The mains inlet of a server power supply: IEC 60320 C14, 10 A, standing on end. x and z run from the socket's centre, y backwards from the outer face of the 0.8 front wall.

It is lowered into that wall from above. The wall offers a sill at z -13.75 and an edge at x 10.2; a step in the case stands at x -12.3, in front of the wall. A cover then brings a 0.8 lip down to z 14.05. No screws, please. A latch needs everything beyond x 14.

Three brass blades, 4 x 2, are held at (2, ±7) and (-2, 0), with solder tails 6 wide from y 15.5 to 24 and a 2 mm hole at y 17.3. A block of data contacts enters the left wall from behind, its face at x -8.25: 9.0 high at y 1.8, 9.4 at y 17. From y 14.5 its foot reaches 1.4 further in, through the socket's floor. Plugs are pulled out with up to 50 N. Live parts, so flame-retardant. 300,000 a year.

The standard fixes the recess at 24.25 x 16.3; the work lies in holding it without screws. A flange 24.2 x 31 and 2.5 thick covers the opening in front. Behind it, two ribs leave a groove of 1.1 for the 0.8 sheet. The lower groove drops over the sill and the cover's lip closes the upper one. A 50 N pull shears the ribs' roots, 2 x 11 x 1.6 = 35 mm², at 1.4 MPa.

The body is PBT with 30% glass, V0, injection moulded over the blades. The mould parts behind the flange, the walls have 0.6° of draft, and two slides form the grooves. Walls are 1.5 to 1.6, the back 2.5. Bosses 2.2 high surround the blades where plastic flows through their holes, so a plug cannot push them back.

The left wall is cut through in a wedge that widens to the rear, so the data block slides in and stops.

CAD program (FreeCAD, mm):

```python
"""Inlet. C14 body, moulded over its blades; y = 0 is the back of the flange."""

import math

import FreeCAD as App
import Part
from FreeCAD import Vector

T = 0.8
PLAY = 0.3
FLANGE = (24.2, 31)
FLANGE_T = 2.5
SHELL = (19.8, 27.5)
SHELL_DEPTH = 17
SOCKET, SOCKET_FLOOR = (16.3, 24.25), 14.5
BLADE_W = 4
BLADE_T = 2
BLADE_PITCH = 14
EARTH_OFFSET = 4
TAIL_END = 24
KEY_HOLE_Y, RIB = 17.3, (11, 1.6, 2)
BLADES = [(EARTH_OFFSET / 2, BLADE_PITCH / 2), (EARTH_OFFSET / 2, -BLADE_PITCH / 2), (-EARTH_OFFSET / 2, 0)]
DATA_X = -8.25
DATA_H = 9
DATA_FRONT = 1.8


def box(x, y, z):
    return Part.makeBox(x[1] - x[0], y[1] - y[0], z[1] - z[0], Vector(x[0], y[0], z[0]))


def tapered(outline, y, length, taper):
    """A prism along y from corners (x, z, radius); it narrows by taper degrees."""
    points = [Vector(x, 0, z) for x, z, _ in outline]
    sections = []
    for depth in (0, length):
        inset = abs(depth) * math.tan(math.radians(taper))
        arcs = []
        for i, (_, _, radius) in enumerate(outline):
            corner = points[i]
            before = (corner - points[i - 1]).normalize()
            after = (points(i + 1) if False else points[(i + 1) % len(points)]) - corner
            after.normalize()
            n1 = Vector(before.z, 0, -before.x)
            n2 = Vector(after.z, 0, -after.x)
            centre = corner - (n1 + n2) * (radius / (1 + n1.dot(n2))) + Vector(0, y + depth, 0)
            middle = (n1 + n2).normalize()
            arcs.append([centre + n * (radius - inset) for n in (n1, middle, n2)])
        edges = []
        for i, arc in enumerate(arcs):
            edges.append(Part.Arc(*arc).toShape())
            edges.append(Part.LineSegment(arc[2], arcs[(i + 1) % len(arcs)][0]).toShape())
        sections.append(Part.Wire(edges))
    return Part.makeLoft(sections, True, True)


def socket_outline(size, chamfer_by, radius):
    x, z = size[0] / 2, size[1] / 2
    return [
        (x, -z, radius),
        (x, z, radius),
        (chamfer_by - x, z, 1),
        (-x, z - chamfer_by, 1),
        (-x, chamfer_by - z, 1),
        (chamfer_by - x, -z, 1),
    ]


def socket():
    """The room for a C13 plug."""
    return tapered(socket_outline(SOCKET, 4.7, 2.5), SOCKET_FLOOR, -(SOCKET_FLOOR + FLANGE_T), -0.6)


def blade_slot():
    """The room for a blade behind the socket's floor; y as in the inlet."""
    half = BLADE_W / 2
    side = [(half, SOCKET_FLOOR - 1), (half, SOCKET_FLOOR + 1), (half + 1, SOCKET_FLOOR + 1), (half + 1, TAIL_END)]
    corners = side + [(-x, y) for x, y in side[::-1]]
    outline = Part.makePolygon([Vector(x, y, -BLADE_T / 2) for x, y in corners + corners[:1]])
    slot = Part.Face(outline).extrude(Vector(0, 0, BLADE_T))
    # the moulding keys into this hole
    return slot.cut(Part.makeCylinder(2 / 2, BLADE_T, Vector(0, KEY_HOLE_Y, -BLADE_T / 2)))


def data_section(wall):
    """A wedge that slides into the inlet's side from behind."""
    near, far = DATA_H / 2, DATA_H / 2 + 0.2
    corners = [(DATA_FRONT, -near), (SHELL_DEPTH, -far), (SHELL_DEPTH, far), (DATA_FRONT, near)]
    outline = Part.makePolygon([Vector(-wall, y, z) for y, z in corners + corners[:1]])
    wedge = Part.Face(outline).extrude(Vector(wall + 1.4, 0, 0))
    return wedge.cut(box((0, 2), (0, SOCKET_FLOOR), (-far, far)))


x, z = FLANGE[0] / 2, FLANGE[1] / 2
flange = tapered([(x, -z, 1.8), (x, z, 1.8), (-x, z, 1.8), (-x, -z, 1.8)], 0, -FLANGE_T, 1)
shell = tapered(socket_outline(SHELL, 5.6, 3), 0, SHELL_DEPTH, 0.6)
inlet = flange.fuse(shell).cut(socket()).removeSplitter()
front_face = min(inlet.Faces, key=lambda face: face.CenterOfMass.y)
inlet = inlet.makeFillet(0.5, front_face.Edges)

for s in (-1, 1):  # ribs behind the wall and the cover's lip
    centre = Vector(1.2, T + PLAY + RIB[1] / 2, s * (SHELL[1] / 2 + 0.5))
    inlet = inlet.fuse(Part.makeBox(*RIB, centre - Vector(*RIB) / 2))

# bosses round the blades' key holes
x, z = (BLADE_W + 4.6) / 2, (BLADE_T + 2.6) / 2
inset = 2.2 * math.tan(math.radians(3))
boss = Part.makeWedge(
    -x, SHELL_DEPTH, -z, inset - z, inset - x,
    x, SHELL_DEPTH + 2.2, z, z - inset, x - inset,
)
for x, z in BLADES:
    inlet = inlet.fuse(boss.translated(Vector(x, 0, z)))
inlet = inlet.removeSplitter()

inlet = inlet.cut(data_section(2).translated(Vector(DATA_X, 0, 0)))
inlet = inlet.cut(box((DATA_X, DATA_X + 0.2), (DATA_FRONT, SOCKET_FLOOR), (-DATA_H / 2, DATA_H / 2)))
for x, z in BLADES:
    inlet = inlet.cut(blade_slot().translated(Vector(x, 0, z)))

result = inlet.removeSplitter()
Part.show(result)
```
